A hold-down clamp presses through an arm of two mirrored plates, and this right-hand plate carries half of it: 1,250 N with the M8 spindle 43 mm from the arm's pivot, 690 N at 77.7 mm, and 2.2 kN of thrust from the handle. From the pivot, a 5.2 mm rivet 8.5 mm above the table, the handle's 5.2 mm rivet lies 6.5 mm ahead and 24.8 mm up, a 2.66 mm cross piece joins the plates 16.7 mm ahead with its ears resting 26 mm up, and the lower spindle saddle seats 10.5 mm up. Measured from the clamp's mid-plane, the body's cheek stands at 2.81 mm, the handle plate at 6.83 mm and the saddles' lips at 7.68 mm; the spindle slides between the plates, loosened saddles must stay on, and 100,000 right-hand plates are needed a year, for indoor use in oil mist.

The plate must let an 8 mm spindle slide past, yet fit a narrow body at its pivot. I blank and bend it from 2.66 mm C45 strip in a progressive die, then harden it.

The straight part stands with its inner face 4.17 mm from the mid-plane, so the spindle has 0.17 mm each side. The leg is cranked inward by 46° until it touches the opposite plate, and the pair fits between the cheeks with 0.15 mm each side. The bends have a 4 mm inside radius, 1.5 times the thickness.

The straight part is 12.7 mm deep. At full reach, 39 mm from the pivot, it sees 690 × 38.7 / 71.5 = 373 MPa. The crank is loaded harder, so the leg widens from 14 mm at its pivot to about 16 mm there. Between the two, 26 mm from the pivot, the plate slopes and is only 12.1 mm deep, and it sees 690 × 51.7 / 64.9 = 550 MPa. Ordinary quenched and tempered C45 yields at about 490 MPa, so I temper the plate to about 38 HRC, where it yields above 900 MPa.

A dovetailed notch takes the cross piece's staked ear. The tip is bent outward by 35° into the path of the saddles' lips. Both pivot holes are 5.4 mm, to turn freely. But the plate's outer face stands at 4.17 + 2.66 = 6.83 mm, and with the handle plate at 6.83 mm too, that joint has no side play and can bind. This plate can't give way: 0.15 mm further in, it would leave the spindle only 0.02 mm each side. So I'm asking the handle's designer to set both handle plates 0.15 mm further out around this pivot, at 6.98 mm, on a rivet with a shoulder 0.3 mm longer. Their rear parts stay where they are, because the link and the grip fit them there.

The model, in FreeCAD:

```python
"""Right arm. C45, hardened and tempered to about 38 HRC."""

import FreeCAD as App
import Part
from FreeCAD import Vector
from math import cos, radians, sin, tan

SHEET, BEND_R = 2.66, 4  # thickness and inside bend radius
RIGHT, LEFT = -1, 1  # sign of Y
PIVOT_HOLE = 5.4
NOTCH_W = 2.9
ARM_Y, ARM_BOTTOM, ARM_TOP, ARM_L, KNUCKLE = 5.5, 10.5, 23.2, 84.5, (6.5, 24.8)
LEG_ANGLE, LEG_HALF, CRANK_AT, CRANK = 60, 6.5, 13, 46
THROAT = (22.5, -11, 5)  # the leg is wider at the crank, for the rated load
TIP_BEND, TIP_L, TIP_R = 35, 2.7, 2.4
SPACER_X = 16.7
SPACER_EAR_Z = 26
SPACER_TOP = 27.8
DOVETAIL = 0.4


def turned(point, angle, origin=(0, 0)):
    """A point (x, z, ...) of a frame that stands at origin, raised by angle."""
    x, z, *rest = point
    c, s = cos(radians(angle)), sin(radians(angle))
    return (origin[0] + c * x - s * z, origin[1] + s * x + c * z, *rest)


ARM_IN, ARM_OUT = ARM_Y - SHEET / 2, ARM_Y + SHEET / 2
CRANK_LINE = [(CRANK_AT, SHEET / 2), (CRANK_AT + ARM_IN / tan(radians(CRANK)), ARM_Y)]


def notch(x, top, floor, flare=0):
    """Corners of a notch for a cross piece, in a top edge that runs toward -X."""
    a, b = x + NOTCH_W / 2, x - NOTCH_W / 2
    return [(a, top, 0), (a + flare, floor, flare), (b - flare, floor, flare), (b, top, 0)]


ARM_OUTLINE = [
    *(turned(p, LEG_ANGLE) for p in [(20.2, 12.4, 4.2), (20.2, LEG_HALF, 1.2), (-6, LEG_HALF, 6.4), (-6, -LEG_HALF, 6.4), THROAT]),
    (33, ARM_BOTTOM, 40), (ARM_L, ARM_BOTTOM, 0), (ARM_L, ARM_TOP, 0), (31.7, ARM_TOP, 20),
    *notch(SPACER_X, SPACER_TOP, SPACER_EAR_Z, DOVETAIL), (4.4, 31.6, 5.2)]


def outline(corners):
    """A face from corners (x, y, radius)."""
    points = [Vector(x, y, 0) for x, y, _ in corners]
    arcs, ends = [], []
    for i, p in enumerate(points):
        radius = corners[i][2]
        if not radius:
            ends.append((p, p))
            continue
        back = (points[i - 1] - p).normalize()
        ahead = (points[(i + 1) % len(points)] - p).normalize()
        half = back.getAngle(ahead) / 2
        reach = radius / tan(half)
        start, end = p + back * reach, p + ahead * reach
        middle = p + (back + ahead).normalize() * (radius / sin(half) - radius)
        arcs.append((i, Part.Arc(start, middle, end).toShape()))
        ends.append((start, end))
    arcs = dict(arcs)
    edges = []
    for i in range(len(points)):
        if i in arcs:
            edges.append(arcs[i])
        edges.append(Part.LineSegment(ends[i][1], ends[(i + 1) % len(points)][0]).toShape())
    return Part.Face(Part.Wire(edges))


def bent_section(jog, bend, thickness=SHEET, radius=BEND_R):
    """The edge view of a jogged sheet from the two bends of its middle line."""
    (x1, y1), (x2, y2) = jog
    h = thickness / 2
    shift = h * tan(radians(bend / 2))
    return outline([
        (-150, y1 - h, 0), (x1 + shift, y1 - h, radius + thickness),
        (x2 + shift, y2 - h, radius), (150, y2 - h, 0),
        (150, y2 + h, 0), (x2 - shift, y2 + h, radius + thickness),
        (x1 - shift, y1 + h, radius), (-150, y1 + h, 0)])


def jogged(corners, jog, bend, holes, hole_d, angle=0):
    """A left-hand side plate with pivot holes, jogged along a line at angle."""
    sheet = bent_section(jog, bend).extrude(Vector(0, 0, 200))
    sheet.translate(Vector(0, 0, -100))
    sheet.rotate(Vector(0, 0, 0), Vector(0, 1, 0), -angle)
    blank = outline(corners).extrude(Vector(0, 0, 40))
    blank.translate(Vector(0, 0, -20))
    blank.rotate(Vector(0, 0, 0), Vector(1, 0, 0), 90)
    drills = [Part.makeCylinder(hole_d / 2, 40, Vector(x, -20, z), Vector(0, 1, 0)) for x, z in holes]
    return sheet.common(blank).cut(drills)


def handed(left, side):
    return left if side == LEFT else left.mirror(Vector(0, 0, 0), Vector(0, 1, 0))


side = RIGHT

arm = jogged(ARM_OUTLINE, CRANK_LINE, CRANK, [(0, 0), KNUCKLE], PIVOT_HOLE, LEG_ANGLE)

# the tip is bent outward and stops the saddles
axis = Vector(ARM_L, ARM_OUT + BEND_R, 0), Vector(0, 0, 1)
along = Vector(*turned((1, 0), TIP_BEND), 0)
end = max(arm.Faces, key=lambda f: f.CenterOfMass.x)
bend = end.revolve(*axis, TIP_BEND)
tip = end.rotated(*axis, TIP_BEND).extrude(along * TIP_L)
arm = arm.fuse([bend, tip]).removeSplitter()
end = max(arm.Faces, key=lambda f: f.CenterOfMass.dot(along))
arm = arm.makeFillet(TIP_R, [e for e in end.Edges if e.BoundBox.ZLength < 0.01])

result = handed(arm, side)
Part.show(result)
```
